Hold an N20 gearmotor under a 1.6 mm circuit board, so that a learner can fit it with a small screwdriver. The can is 12 mm round and 10 over its flats, and one flat lies against the board. Distances run inward from the gearbox face: the gearbox ends at 9 mm, level with the board's edge, and the can at 22.5. The gearbox's plates are 12 × 10 mm with 1 mm corners, which stand out past the can's round sides. The lower flat has two dents, 5 long, 1 wide and 0.4 deep, 1.6 either side of the axis and centred at 15.5.

The board has 2.2 mm holes 18 apart at 12.8, and 1.2 mm holes 13.4 apart at 19. Nothing may hang more than 14 mm below the board. The wheel's middle is 4.75 mm outside the face; it takes 20 N upward, shoves outward, and 0.033 N m of torque. The number is 80,000 a year.

A saddle over the can, with an ear on each side, stays low: 11.5 mm below the board. PA6 is tough and gives a little, so the can presses in through a flared mouth. The tool parts on the face toward the board.

The wheel load tips the motor about the board's edge, 20 × 13.75 / 3.8 = 72 N on two M2 screws, or 36 N each. The ears are 3.2 mm thick with 2 mm left under the nuts. Three small ribs keep each nut in its seat, so nobody has to hold it while driving the screw from above. Pegs of 1.1 mm place the bracket first.

Two ribs in the saddle squeeze the can by 0.1 mm against the board as the ears seat, which takes up tolerances. Friction alone might let the motor creep outward, so two keys stand 0.35 mm deep in the can's dents.

The part in FreeCAD (millimetres):

```python
"""Motor bracket. z = 0 lies on the board's underside, +z points down, and +y points to the wheel. y = 0 lies 14.5 mm inward of the gearbox's face; MOTOR_FACE_Y, BRACKET_Y, BOLT_Y and PEG_Y count from the robot's middle. The gearbox's plate stops the motor going inward, and two keys going outward."""

import FreeCAD as App
import Part
from FreeCAD import Vector
from math import cos, pi, radians, sin, sqrt, tan

SIDES = (1, -1)  # left, right
RIB_DRAFT = 0.5
CRUSH, CRUSH_R, BORE_PLAY = 0.1, 0.3, 0.05  # the ribs of a press fit stand so far into what they grip, in a bore with play
MOTOR_W = 12
MOTOR_H = 10
DENT_X, DENT_Z, DENT_L, DENT_W, DENT_DEPTH = 1.6, -15.5, 5, 1, 0.4  # the two dents in each flat of the can, which hold its magnets
MOTOR_FACE_Y = 42
BRACKET_W, BRACKET_WALL, BRACKET_FLOOR, BRACKET_Y = 11, 1.2, 1.5, 27.5
BOLT_SPAN = 18
BOLT_Y = 29.2
BOLT_HOLE = 2.2
EAR_R = 3.2
EAR_T = 3.2
NUT_AF = 4
NUT_SEAT = 2
CAN_GRIP, CLAMP_RIB_X = 0.05, 2.8  # the saddle is so much narrower than the can, and two ribs squeeze the can on the board
PEG_X, PEG_Y, PEG_HOLE, PEG_L = 6.7, 23, 1.2, 1.4


def slope(degrees):
    return tan(radians(degrees))


def block(x0, x1, y0, y1, z0, z1, draft=0.0):
    """A block with these sides at z0, which leans in by the draft toward z1."""
    wires = []
    for z, d in ((z0, 0), (z1, abs(z1 - z0) * slope(draft))):
        corners = [(x0 + d, y0 + d), (x1 - d, y0 + d), (x1 - d, y1 - d), (x0 + d, y1 - d), (x0 + d, y0 + d)]
        wires.append(Part.makePolygon([Vector(x, y, z) for x, y in corners]))
    return Part.makeLoft(wires, True, True)


def slot(a, b, r):
    """The level outline at a distance r around the line from a to b."""
    along = (b - a).normalize() * r
    side = Vector(-along.y, along.x, 0)
    return Part.Wire([
        Part.LineSegment(a - side, b - side).toShape(),
        Part.Arc(b - side, b + along, b + side).toShape(),
        Part.LineSegment(b + side, a + side).toShape(),
        Part.Arc(a + side, a - along, a - side).toShape(),
    ])


def hexagon(x, y, z, apothem):
    """A level hexagon with two flats square to x."""
    r = apothem / cos(pi / 6)
    angles = [radians(30 + 60 * i) for i in range(6)]
    points = [Vector(x + r * cos(a), y + r * sin(a), z) for a in angles]
    return Part.makePolygon(points + points[:1])


def crush_rib(length, start, direction):
    """A thin round rib, with its lead-in at the start; it flattens when the fit is pressed."""
    lead_in = Part.makeCone(0.1, CRUSH_R, 0.6, start, direction)
    return lead_in.fuse(Part.makeCylinder(CRUSH_R, length - 0.6, start + direction * 0.6, direction))


def bracket_saddle():
    half = MOTOR_W / 2 + BRACKET_WALL + 0.1
    top = MOTOR_H + BRACKET_FLOOR
    saddle = block(-half, half, -BRACKET_W / 2, BRACKET_W / 2, 0, top, 0.6)
    edges = [e for e in saddle.Edges if e.CenterOfMass.z > top - 0.01 and abs(e.CenterOfMass.x) > 1]
    return saddle.makeFillet(2, edges)


def bracket_tunnel():
    """The seat of the N20's can, 12 round and 10 over the flats, which is pressed in through its flared mouth."""
    axis, tight = MOTOR_H / 2, CAN_GRIP / 2
    r = MOTOR_W / 2 - tight
    mouth = MOTOR_W / 2 + 0.13
    rise = axis + BORE_PLAY
    flat = sqrt(r**2 - rise**2)

    def point(x, z):
        return Vector(x, -BRACKET_W, z)

    # A point of each arc, between its ends
    mid_x, mid_z = r * cos(pi / 6), axis + r * sin(pi / 6)
    outline = Part.Wire([
        Part.LineSegment(point(-mouth, -1), point(mouth, -1)).toShape(),
        Part.LineSegment(point(mouth, -1), point(r, axis)).toShape(),
        Part.Arc(point(r, axis), point(mid_x, mid_z), point(flat, axis + rise)).toShape(),
        Part.LineSegment(point(flat, axis + rise), point(-flat, axis + rise)).toShape(),
        Part.Arc(point(-flat, axis + rise), point(-mid_x, mid_z), point(-r, axis)).toShape(),
        Part.LineSegment(point(-r, axis), point(-mouth, -1)).toShape(),
    ])
    return Part.Face(outline).extrude(Vector(0, 2 * BRACKET_W, 0))


ear_y, crest, peg = BOLT_Y - BRACKET_Y, CRUSH_R - CRUSH, PEG_HOLE / 2 - BORE_PLAY
ears = Part.makeLoft([
    slot(Vector(-BOLT_SPAN / 2, ear_y, z), Vector(BOLT_SPAN / 2, ear_y, z), EAR_R - z * slope(1))
    for z in (0, EAR_T)
], True, True)
bracket = bracket_saddle().fuse(ears).removeSplitter().cut(bracket_tunnel())

added, removed = [], []
for s in SIDES:
    # Keys that stand in the can's dents
    key = Vector(s * DENT_X, MOTOR_FACE_Y + DENT_Z - BRACKET_Y, MOTOR_H + BORE_PLAY)
    reach = Vector(0, (DENT_L - DENT_W) / 2, 0)
    outline = slot(key - reach, key + reach, DENT_W / 2 - BORE_PLAY)
    added.append(Part.Face(outline).extrude(Vector(0, 0, -DENT_DEPTH)))

    bolt_x = s * BOLT_SPAN / 2
    apothem = NUT_AF / 2 + BORE_PLAY
    removed.append(Part.makeLoft([
        hexagon(bolt_x, ear_y, NUT_SEAT, apothem),
        hexagon(bolt_x, ear_y, NUT_SEAT + MOTOR_H, apothem + MOTOR_H * slope(RIB_DRAFT)),
    ], True, True))
    removed.append(Part.makeCylinder(BOLT_HOLE / 2, EAR_T + 1, Vector(bolt_x, ear_y, -1)))

    # A rib that squeezes the can as the ears seat, three that keep the nut, and a peg for the board
    added.append(crush_rib(BRACKET_W - 0.6, Vector(s * CLAMP_RIB_X, 0.3 - BRACKET_W / 2, MOTOR_H + crest), Vector(0, 1, 0)))
    for i in range(3):
        angle = radians(90 - 90 * s + 120 * i)
        r = NUT_AF / 2 + crest
        start = Vector(bolt_x + r * cos(angle), ear_y + r * sin(angle), EAR_T)
        added.append(crush_rib(EAR_T - NUT_SEAT, start, Vector(0, 0, -1)))
    added.append(Part.makeCylinder(peg, PEG_L, Vector(s * PEG_X, PEG_Y - BRACKET_Y, -PEG_L)))

for tool in removed:
    bracket = bracket.cut(tool)
bracket = bracket.multiFuse(added).removeSplitter()
bracket = bracket.makeChamfer(0.3, [e for e in bracket.Edges if e.BoundBox.ZMax < 0.1 - PEG_L])

result = bracket
Part.show(result)
```
